- Covers the pump's intake in the floor of a pool robot's filter tub. With the filter out, no 5.6 mm finger probe may reach the propeller.
- Datum: the pump's axis, from the front of the opening rearward; heights above the axis, in mm.
- Tub floor: top at height 4, 2.8 thick, parallel to the axis. Opening: half width 35.8 at 0, growing to 41.5 at 32, then constant.
- In front, a round hump of 35.5 radius ends at 0. Behind, the tub's wall crosses at 54.5 at floor level and 77.5 at height 43, with a 14 fillet at its foot.
- Propeller shroud: 41 radius at 72, with a 2.3 pilot on top there. Its upper half starts at 48. Side notches from 34.7 to 44.3, open down to 4.5 below the axis, are free for use.
- Flow 16 m³/h; suction up to 0.15 bar when blocked.
- Must come off for service. 20,000 a year.

The probe sets the slots and the flow sets their number. Slots 5.4 mm wide and 13 mm long are 0.2 mm too narrow for the probe; how far it can spread the ribs is to be tested. Forty-two of them, in three staggered rows, open about 2,400 mm² square to their draw, so 4.4 l/s passes at 1.8 m/s.

- The shell is a half cone, 1.9 mm thick at its front edge and 2.25 mm from 32 mm on. It starts 0.3 mm behind the hump and widens to 43.3 mm radius, where it lies on the shroud. The slots end at 44.5 mm, ahead of the shroud's mouth.
- PP is tough in pool water and springs enough for clips. A lug on each side snaps under the tub's floor and passes through the shroud's notch, so the grille also locks the shroud.
- One 2.9 mm screw at the top, into the shroud, holds the rear.
- Slots within 45° of the top are drawn upward by the cavity. Those lower down, and the lugs, are formed by a slide on each side. That is why each slot runs straight along its draw and not square to the cone.

CAD program (build123d, mm):

```python
"""Grille. z runs rearward along the pump's axis from the front of the opening, and y is the height above the axis; TUB_PLAN and PUMP are in the robot's frame."""

import math
from build123d import *

WALL = 2.8
DRAFT = 0.6
GAP = 0.3  # seams and running fits
SMALL_HOLE = 3.2
TUB_PLAN = [(132, 6, 6), (132, 60, 200), (104, 298, 18)]  # half the tub's plan as (x, y, radius), 220 above the pool's floor
TUB_FILLET = 14
PUMP_ANGLE = 30
PUMP = Plane((0, 252, 112), x_dir=(-1, 0, 0), z_dir=(0, math.cos(math.radians(PUMP_ANGLE)), math.sin(math.radians(PUMP_ANGLE))))
HUMP_R, RAMP = 35.5, 4  # the tub's rear floor lies RAMP above the axis
GRILLE_R, GRILLE_T, GRILLE_CONE = 43.3, 2.25, 32
SLOT_ROWS, SLOT_L, SLOT_W, SLOT_PITCH = (9, 23.5, 38), 13, 5.4, 11
GUIDE_R = 41
GUIDE_WIDEST = 72
LUG = (35, 44)
SIDE = Plane.YZ  # sketches in (y, z), depth along x
FACING = Plane.XZ  # sketches in (x, z), depth along -y


def slope(length, angle=DRAFT):
    return abs(length) * math.tan(math.radians(angle))


def bends(corners):
    """For each corner: its place, the directions in and out, the angle between them, and its radius."""
    points = [Vector(c[0], c[1]) for c in corners]
    for a, b, c, corner in zip(points[-1:] + points[:-1], points, points[1:] + points[:1], corners):
        u, v = (b - a).normalized(), (c - b).normalized()
        yield b, u, v, math.atan2(u.cross(v).Z, u.dot(v)), corner[2] if len(corner) > 2 else 0


def grown(corners, grow):
    """The corners (u, v) or (u, v, radius) of a closed outline, moved outward by grow."""
    sense = math.copysign(1, sum(turn for _, _, _, turn, _ in bends(corners)))
    moved = []
    for at, u, v, turn, radius in bends(corners):
        at += Vector(u.Y + v.Y, -u.X - v.X) * (sense * grow / (1 + u.dot(v)))
        moved.append((at.X, at.Y, radius and max(radius + grow * math.copysign(1, turn * sense), 0.2)))
    return moved


def outline(corners, grow=0.0):
    """A closed outline of lines and tangent arcs."""
    stops = []
    for (_, u, v, turn, _), (x, y, radius) in zip(bends(corners), grown(corners, grow)):
        at, leg = Vector(x, y), radius * math.tan(abs(turn) / 2)
        stops.append((at - u * leg, at + (v - u).normalized() * (radius / math.cos(turn / 2) - radius), at + v * leg) if radius else (at,))
    edges = []
    for here, there in zip(stops, stops[1:] + stops[:1]):
        edges += [Edge.make_three_point_arc(*here)] if len(here) > 1 else []
        edges += [Edge.make_line(here[-1], there[0])] if (here[-1] - there[0]).length > 1e-6 else []
    return Wire(edges)


def rect(u0, u1, v0, v1, radius=0):
    return [(u0, v0, radius), (u1, v0, radius), (u1, v1, radius), (u0, v1, radius)]


def pair(solid):
    return [solid, solid.mirror(Plane.YZ)]


def prism(corners, start, end, on=Plane.XY, grow=0.0, draft=0.0):
    """An outline extruded from start to end, narrowing by the draft angle (widening, if that is negative)."""
    first = on.offset(start) * outline(corners, grow)
    if not draft:
        return Solid.extrude(Face(first), on.z_dir * (end - start))
    return Solid.make_loft([first, on.offset(end) * outline(corners, grow - slope(end - start, draft))], ruled=True)


def turned(profile, on=Plane.XY, angle=360):
    """An outline of (radius, height) revolved about the plane's normal; less than a turn lies evenly about its x axis."""
    return on * Solid.revolve(Face(Plane.XZ * outline(profile)).rotate(Axis.Z, 0 if angle == 360 else -angle / 2), angle, Axis.Z)


def bore(d, start, end, at=(0, 0), on=Plane.XY, lead=0.0, draft=0.0):
    """A plain hole from its mouth at start, with a lead-in chamfer."""
    way = math.copysign(1, end - start)
    mouth = [(d / 2 + lead, start), (d / 2, start + way * lead)] if lead else [(d / 2, start)]
    return turned([(0, start), *mouth, (d / 2 - slope(end - start, draft), end), (0, end)], on.shift_origin(on.from_local_coords((*at[:2], 0))))


def polar(radius, angle):
    return (radius * math.cos(math.radians(angle)), radius * math.sin(math.radians(angle)))


def on_pump(above, along):
    """The place on the side that lies above the pump's axis, and along it."""
    return tuple(PUMP.from_local_coords((0, above, along)))[1:]


def cut(*solids):
    add(solids, mode=Mode.SUBTRACT)


def keep(solid):
    add(solid, mode=Mode.INTERSECT)


def grille_cone(grow=0.0):
    front = HUMP_R + 0.3 + GRILLE_T
    return turned([(0, GAP + min(grow, 0)), (front + grow, GAP + min(grow, 0)), (GRILLE_R + grow, GRILLE_CONE, 40), (GRILLE_R + grow, 100), (0, 100)])


def grille_slots(grow=0.0):
    """Three staggered rows of slots, as (those drawn upward, those drawn to +x); grow widens the latter."""
    top, side = [], []
    for row, along in enumerate(SLOT_ROWS):
        radius = min(HUMP_R + GRILLE_T + along * (GRILLE_R - HUMP_R - GRILLE_T) / GRILLE_CONE, GRILLE_R) - GRILLE_T / 2
        for k in range(7 + (row + 1) % 2 - (row == 2)):
            angle = SLOT_PITCH * (k + row % 2 / 2)
            y, x = polar(radius, angle)
            steep = angle > 45
            half = SLOT_W / 2 * (x if steep else y) / radius
            slot = rect((y if steep else x) - half, (y if steep else x) + half, along - SLOT_L / 2, along + SLOT_L / 2, half - 0.05)
            if steep:
                side.append(prism(slot, x - 5, 60, SIDE, grow))
            else:
                top += pair(prism(slot, 5 - y, -60, FACING))[: 1 + (angle > 0)]
    return top, side


def above_floor(grow=0.0):
    """The room over the tub's rear floor and before its rear wall."""
    wall, (y, z) = TUB_PLAN[-1][1] - 1.2, on_pump(RAMP, -10)
    side = [(y, z), (wall, z + slope(wall - y, PUMP_ANGLE), TUB_FILLET + 1), (wall, 260), (y - 30, 260), (y - 30, z + 40)]
    return prism(side, -60, 60, SIDE, grow).moved(PUMP.location.inverse())


grow = 0.0

with BuildPart() as grille:
    add(grille_cone() - grille_cone(-GRILLE_T))
    keep(above_floor())
    top, side = grille_slots(grow)
    cut(*top, *[s for slot in side for s in pair(slot)])
    # Side lugs that clip under the tub's floor and lock the shroud
    edge, below = GUIDE_R + 0.4, RAMP - WALL - 0.2
    lug = [(edge - 1.8, RAMP + 9), (edge - 1.5, -4), (edge - 0.4, -4), (edge + 0.7, below - 0.8), (edge + 0.7, below), (edge - 0.1, below), (edge - 0.1, RAMP + 9)]
    add(pair(prism(lug, *LUG) & prism(rect(30, 50, *LUG), -RAMP - 9, 5, FACING, draft=1)))
    cut(bore(SMALL_HOLE, GRILLE_R + 1, GUIDE_R - 1, on=Plane((0, 0, GUIDE_WIDEST), x_dir=(1, 0, 0), z_dir=(0, 1, 0))))

result = grille.part
```
